In a steered drive unit the traction motor stands upright on the steering axis and turns with the wheel, 90 degrees each way. This part carries it on the inner ring of the slewing bearing. Heights count from that ring's upper face.

- Ring: bore 90 mm, twelve holes for M8 on a 112 mm circle. Their screws come from above and also clamp the gear below.
- The fixed plate around it has a 150 mm hole, and its top is at +16 mm.
- Motor: flange 110 mm square, pilot 95 mm and 5 long, four M8 on a 130 mm circle, at 45 degrees to the axes. Its shaft, 55 mm long, enters a sleeve of 35 mm outside diameter, whose socket ends at -32 mm.

The motor weighs 9.6 kg. Its brake holds 10 N m, and the motor peaks at about the same. Concentricity matters, because the shaft drives a gear. Yearly need: 200.

Both neighbours are centred on round pilots, so the seat is a turned ring, from S355 hollow bar; the holes follow on the mill. A spigot of 89.96 mm, 4 mm deep, finds the bearing's bore, and a 95 mm recess, 6 mm deep, takes the motor's pilot.

The height comes from the motor's shaft. At 24 mm the shaft's end stands at -31 mm, 1 mm short of the socket's floor; a seat 2 mm lower would make it bottom. The motor's flange then also turns 8 mm above the fixed plate.

The outside is 146 mm, which clears the 150 mm hole by 2 mm all round and leaves 4 mm of metal outside the motor's threads. The foot is relieved to 136 mm for its first 3 mm.

The bearing's screw heads must vanish under the motor, so they sit in counterbores 8.6 mm deep. The motor's four threads fall midway between them. A 70 mm bore passes the sleeve freely.

The model, in CadQuery:

```python
"""Motor seat."""

import math
import cadquery as cq

CLEAR = {3: 3.4, 4: 4.5, 5: 5.5, 6: 6.6, 8: 9, 10: 11, 12: 13.5}  # ISO 273 clearance holes
PITCH = {3: 0.5, 4: 0.7, 5: 0.8, 6: 1, 8: 1.25, 10: 1.5, 12: 1.75}
SINK_D, SINK = 14, 8.6  # counterbore for an M8 cap screw
SLEW_LAND_D = 136
SLEW_D = 90
SLEW_PCI = 112
SLEW_N = 12
SEAT_H = 24
SEAT_D = 146
MOTOR_PILOT = 95
MOTOR_PCD = 130

# (radius, z) along the turned profiles, chamfers included
SPIGOT_R = (SLEW_D - 0.04) / 2
SEAT_PROFILE = [
    (SPIGOT_R - 0.8, -4),
    (SPIGOT_R, -4 + 0.8),
    (SPIGOT_R, 0),
    (SLEW_LAND_D / 2, 0),
    (SLEW_LAND_D / 2, 3),
    (SEAT_D / 2 - 0.5, 3),
    (SEAT_D / 2, 3 + 0.5),
    (SEAT_D / 2, SEAT_H - 1),
    (SEAT_D / 2 - 1, SEAT_H),
]
SEAT_BORE = [
    (70 / 2 + 0.5, -4),
    (70 / 2, -4 + 0.5),
    (70 / 2, SEAT_H - 6),
    (MOTOR_PILOT / 2, SEAT_H - 6),
    (MOTOR_PILOT / 2, SEAT_H - 0.5),
    (MOTOR_PILOT / 2 + 0.5, SEAT_H),
]


def tapped(d, depth):
    """A blind tapped hole under the origin, drilled four pitches deeper at its core size and ending in the drill's point."""
    core = round(d - PITCH[d] + 0.01, 1)
    r, deep = core / 2, depth + 4 * (d - core)
    return (
        cq.Workplane("XZ")
        .polyline([
            (0, 0),
            (d / 2, 0),
            (d / 2, -depth),
            (r, -depth),
            (r, -deep),
            (0, -deep - r * math.tan(math.radians(31))),
        ])
        .close()
        .revolve(360, (0, 0, 0), (0, 1, 0))
        .val()
    )


motor_hole = tapped(8, 15)

seat = (
    cq.Workplane("XZ")
    .polyline(SEAT_PROFILE + SEAT_BORE[::-1])
    .close()
    .revolve(360, (0, 0, 0), (0, 1, 0))
)
seat = (
    seat.faces(">Z")
    .workplane(origin=(0, 0, SEAT_H))
    .polarArray(SLEW_PCI / 2, 0, 360, SLEW_N)
    .cboreHole(CLEAR[8], SINK_D, SINK)
)
seat = (
    seat.faces(">Z")
    .workplane(origin=(0, 0, SEAT_H))
    .polarArray(MOTOR_PCD / 2, 45, 360, 4)
    .cutEach(lambda loc: motor_hole.moved(loc), True)
)

result = seat
```
